Yearly need: 8,000 port blocks for a diaphragm pump. The block collects liquid from two covers and carries the whole pump on a bracket. Datum: middle of the pump's shaft; x along it, y rearward, z up.

- Covers' feet at y = 70. Ports at x = ±52: inlets at z = −15.25, outlets at +15.25, sealed by 19 × 2 O-rings. Inlet poppets seat on the block on a 13 to 14.2 mm ring.
- 5 mm thread-forming screws from the front at (±59, ±38.2) and (±68.5, 0), reaching y = 81.5. The feet have pilots at (±35.5, 0) for screws from behind.
- Air housing at y = 50.3: a 12 mm exhaust opening to be closed on a 27 × 2 O-ring.
- Bracket behind: four M5 screws on 60 × 60 mm. Or a wall: four screws at (±76.7, ±36.6).
- Hoses: R 1/4, suction and delivery at either end.
- An M5 earth screw at each end.
- Serial plate on the front: two 3.2 mm blind rivets at (±20.75, 32.2).

Liquid at 7 bar and 80 °C, sometimes flammable, so the block must conduct. A hose may pull with 100 N.

Conducting acetal, filled with stainless fibres, resists the liquids and drains static to the earth screws. The block is moulded.

Two passages run the full 173 mm, so either end can take the hoses. A long core from each end forms them, and its draft narrows them from 11.7 mm to 9.9 mm in the middle. The ends are tapped Rp 1/4, 13 mm deep. The tubes are thicker there, but only 1.8 mm is left outside the thread, so fittings must not be overtightened.

Holes of 10 mm lead to the covers; they leave a flat land for the inlet poppets' 13 mm lips. The two pads under the feet stand 0.5 mm proud of the face round them.

The back is open, with walls of 2.3 to 2.8 mm (1.9 mm behind the spigot's bore, 3.2 mm at the recessed corners), ribs and screw bosses in place of a solid block. A round spigot reaches forward to close the exhaust opening. Jaws behind each end wall hold the earth screw's nut by its flats.

The part in CadQuery (millimetres):

```python
"""Manifold."""

import cadquery as cq
from math import cos, radians, sin, tan

DRAFT = 0.6
SLOPE = tan(radians(DRAFT))
WALL = 2.8
PIPE_D = 13.157
PIPE_CORE = 11.7
PIPE_MOUTH = 14.2
PIPE_DEPTH = 13
SCREW_PILOT = 4
SCREW_CLEAR = 5.7
SCREW_BOSS = 10
CORD, GROOVE = 2, 1.55  # O-ring cord, and the depth of its seat
BACK_Y = 50.3
VALVE_X = 52
VALVE_Z = 15.25
CORNER_SCREW_X, CORNER_SCREW_Z, MID_SCREW_X, REAR_SCREW_X = 59, 38.2, 68.5, 35.5
FOOT_SCREWS = [(CORNER_SCREW_X, CORNER_SCREW_Z), (MID_SCREW_X, 0), (CORNER_SCREW_X, -CORNER_SCREW_Z)]
INLET_SEAT_D = 10
MANIFOLD_L, MANIFOLD_H, MANIFOLD_R, FACE_Y, REAR_Y = 173, 92.8, 12.7, 70, 95.2
MANIFOLD_END = MANIFOLD_L / 2
PORT_Y, LUG_Y, LUG_X, LUG_Z, RELIEF = 79.2, 79.6, 68.7, 28.5, 0.5
WALL_HOLE_X, WALL_HOLE_Z, WALL_HOLE_D = 76.7, 36.6, 7.2  # for mounting on a wall
BOSS_Y, REAR_SEAT, EARTH_SEAT, SPIGOT_D, EXHAUST_RING_D = 82.8, 80.5, 86.1, 33, 27
TAG_Z = 32.2
RIVET_PITCH = 41.5
TAG_HOLE = 3.4
NUT_AF, NUT_T, NUT_SEAT = 8, 4.7, MANIFOLD_END - WALL - 0.2  # grounding nut
LABEL_L, LABEL_FRONT, LABEL_REAR, LABEL_H = 82, 71.3, 90.6, 0.6
FIX_X = 60
FIX_Z = 60
FIX_D = 5
FIX_DEPTH = 16
X = cq.Vector(1, 0, 0)
Y = cq.Vector(0, 1, 0)
SIDES = (1, -1)


def front(y):
    """A workplane of x and z that looks toward -y."""
    return cq.Workplane("XZ", origin=(0, y, 0))


def peg(at, way, d, length):
    """A round boss or cored hole with draft."""
    return cq.Workplane(obj=cq.Solid.makeCone(d / 2, d / 2 - length * SLOPE, length, cq.Vector(at), way))


def rod(at, way, d, length):
    """A straight pin or hole."""
    return cq.Workplane(obj=cq.Solid.makeCylinder(d / 2, length, cq.Vector(at), way))


def sink(at, way, d):
    """A 45 degree lead-in at the mouth of a hole."""
    return cq.Workplane(obj=cq.Solid.makeCone(d / 2, d / 2 - 2, 2, cq.Vector(at), way))


def box(y, depth, x0, x1, z0, z1):
    """A block between limits, with draft on its sides."""
    return (
        front(y)
        .pushPoints([((x0 + x1) / 2, (z0 + z1) / 2)])
        .rect(x1 - x0, z1 - z0)
        .extrude(depth, taper=DRAFT)
    )


def rounded(y, depth, length, height, r):
    """A block with corners of radius r and draft on its sides."""
    sketch = cq.Sketch().rect(length, height).vertices().fillet(r)
    return front(y).placeSketch(sketch).extrude(depth, taper=DRAFT)


def arch(r, foot, length):
    """A tube, with draft, that stands on a wall and runs inward from the right end."""
    u, v = r * sin(radians(DRAFT)), r * cos(radians(DRAFT))
    half = v + (u + foot) * SLOPE
    return (
        cq.Workplane("YZ", origin=(MANIFOLD_END - 2, PORT_Y, VALVE_Z))
        .moveTo(u, -v)
        .threePointArc((r, 0), (u, v))
        .lineTo(-foot, half)
        .lineTo(-foot, -half)
        .close()
        .extrude(-length, taper=DRAFT)
    )


def four(part):
    """The part at all four corners."""
    return part.mirror("YZ", union=True).mirror("XY", union=True)


def lug(y, depth, grow=0):
    """The recess at a corner of the manifold."""
    x, z, top = LUG_X - grow, LUG_Z - grow, MANIFOLD_H / 2 + 0.3 - grow
    r_top, r_low = 7 - grow, 10 + grow
    return (
        front(y)
        .moveTo(x - 9, 50)
        .lineTo(x - 9, top)
        .lineTo(x - r_top, top)
        .tangentArcPoint((x, top - r_top), relative=False)
        .lineTo(x, z + r_low)
        .tangentArcPoint((x + r_low, z), relative=False)
        .lineTo(90, z)
        .lineTo(90, 50)
        .close()
        .extrude(depth, taper=DRAFT)
    )


def manifold_holes():
    """What opens to the manifold's front."""
    holes = four(
        lug(FACE_Y, FACE_Y - LUG_Y)
        .union(peg((WALL_HOLE_X, LUG_Y, WALL_HOLE_Z), Y, WALL_HOLE_D, BOSS_Y - LUG_Y))
        .union(peg((VALVE_X, FACE_Y, VALVE_Z), Y, INLET_SEAT_D, PORT_Y - FACE_Y))
    )
    for s in SIDES:
        for x, z in FOOT_SCREWS:
            holes = holes.union(peg((s * x, FACE_Y, z), Y, SCREW_PILOT, BOSS_Y - FACE_Y))
        holes = holes.union(peg((s * REAR_SCREW_X, FACE_Y, 0), Y, SCREW_CLEAR, REAR_SEAT - FACE_Y))
        holes = holes.union(rod((s * RIVET_PITCH / 2, FACE_Y, TAG_Z), Y, TAG_HOLE, WALL))
    return holes


def manifold_ports():
    """What opens to the manifold's ends: both passages and the grounding screws' holes."""
    port = (MANIFOLD_END, PORT_Y, VALVE_Z)
    holes = four(peg(port, -X, PIPE_CORE, MANIFOLD_END).union(sink(port, -X, PIPE_MOUTH)))
    for s in SIDES:
        holes = holes.union(rod((s * MANIFOLD_END, PORT_Y, 0), X * -s, SCREW_CLEAR, WALL + 0.5))
        holes = holes.union(rod((s * EARTH_SEAT, PORT_Y, 0), X * s, 9.7, 1))
    return holes


machined = True

end, top, floor = MANIFOLD_END, MANIFOLD_H / 2, FACE_Y + WALL
manifold = rounded(REAR_Y, REAR_Y - FACE_Y, MANIFOLD_L, MANIFOLD_H, MANIFOLD_R)
manifold = manifold.cut(  # ribbed back
    rounded(REAR_Y, REAR_Y - floor, MANIFOLD_L - 2 * WALL, MANIFOLD_H - 2 * WALL, MANIFOLD_R - WALL)
)

rise = floor - BOSS_Y
back = NUT_SEAT - NUT_T - 0.4
ribs = four(
    lug(floor, rise, WALL)
    .union(box(floor, rise, CORNER_SCREW_X - 2.6, CORNER_SCREW_X + 2.6, CORNER_SCREW_Z, 50))
    .union(box(floor, rise, CORNER_SCREW_X - 1, CORNER_SCREW_X + 1, VALVE_Z, 50))
    # jaws hold the grounding nut by two flats, and keep it there when its screw is out
    .union(box(floor, rise, NUT_SEAT - 3.2, NUT_SEAT - 1.5, NUT_AF / 2 + 0.05, VALVE_Z))
    .union(box(floor, rise, back - 1.3, back, SCREW_CLEAR / 2, VALVE_Z))
)
for s in SIDES:
    for x, z in FOOT_SCREWS:
        ribs = ribs.union(peg((s * x, floor, z), Y, SCREW_BOSS, BOSS_Y - floor))
ribs = ribs.intersect(rounded(floor, rise, MANIFOLD_L - 3, MANIFOLD_H - 3, MANIFOLD_R - 1.5))
manifold = manifold.union(ribs)

for r, length in ((8.2, end - 2), (8.45, PIPE_DEPTH + 1)):  # the two passages, thicker round their threads
    manifold = manifold.union(four(arch(r, PORT_Y - FACE_Y - 1, length)))
manifold = manifold.union(  # the nut drops onto this ledge, in line with its screw
    front(floor)
    .pushPoints([(s * (NUT_SEAT - 2.35), 0) for s in SIDES])
    .rect(1.7, 4)
    .extrude(floor - PORT_Y + 4.8)
)
for s in SIDES:
    manifold = manifold.union(peg((s * REAR_SCREW_X, floor, 0), Y, SCREW_BOSS + 0.8, REAR_SEAT - floor))

manifold = manifold.union(
    four(box(floor, floor - PORT_Y - 6, FIX_X / 2 - 1.1, FIX_X / 2 + 1.1, VALVE_Z, top - 1.5))
)
manifold = manifold.union(four(peg((FIX_X / 2, floor, FIX_Z / 2), Y, SCREW_BOSS, REAR_Y - floor)))

# only the two pads under the feet stand proud
manifold = manifold.cut(front(FACE_Y).rect(60, 100).extrude(-RELIEF))
manifold = manifold.cut(front(FACE_Y).rarray(MANIFOLD_L, 1, 2, 1).rect(13, 100).extrude(-RELIEF))

spigot = FACE_Y + RELIEF - BACK_Y - 0.1
manifold = manifold.union(peg((0, FACE_Y + RELIEF, 0), -Y, SPIGOT_D + 0.4, spigot))
manifold = (
    manifold.edges("%CIRCLE")
    .filter(lambda e: abs(e.radius() - SPIGOT_D / 2 - 0.2) < 0.01)
    .fillet(1)
)
manifold = manifold.cut(peg((0, BACK_Y + 0.1, 0), Y, EXHAUST_RING_D + 0.6, spigot + 0.4))
manifold = manifold.cut(rod((0, BACK_Y, 0), Y, EXHAUST_RING_D + 2 * CORD + 0.2, GROOVE))

label_plane = cq.Plane(origin=(0, REAR_Y, top - 1), xDir=(1, 0, 0), normal=(0, -SLOPE, 1))
label = (
    cq.Sketch()
    .push([(0, (LABEL_FRONT + LABEL_REAR) / 2 - REAR_Y)])
    .rect(LABEL_L, LABEL_REAR - LABEL_FRONT)
    .reset()
    .vertices()
    .fillet(2)
)
manifold = manifold.union(cq.Workplane(label_plane).placeSketch(label).extrude(1 + LABEL_H))
manifold = manifold.union(
    cq.Workplane(label_plane)
    .pushPoints([(s * (LABEL_L / 2 + 2.5), LABEL_REAR - 3.25 - REAR_Y) for s in SIDES])
    .rect(1.4, 6.5)
    .extrude(1 + LABEL_H)
)

manifold = manifold.cut(manifold_holes())
manifold = manifold.cut(manifold_ports())
fix = (FIX_X / 2, REAR_Y, FIX_Z / 2)
manifold = manifold.cut(four(peg(fix, -Y, FIX_D - 0.9, REAR_Y - floor)))
if machined:
    manifold = manifold.cut(four(rod((end, PORT_Y, VALVE_Z), -X, PIPE_D, PIPE_DEPTH)))
    manifold = manifold.cut(four(rod(fix, -Y, FIX_D, FIX_DEPTH)))
    manifold = manifold.cut(four(rod(fix, -Y, FIX_D - 0.8, FIX_DEPTH + 3)))

result = manifold
```
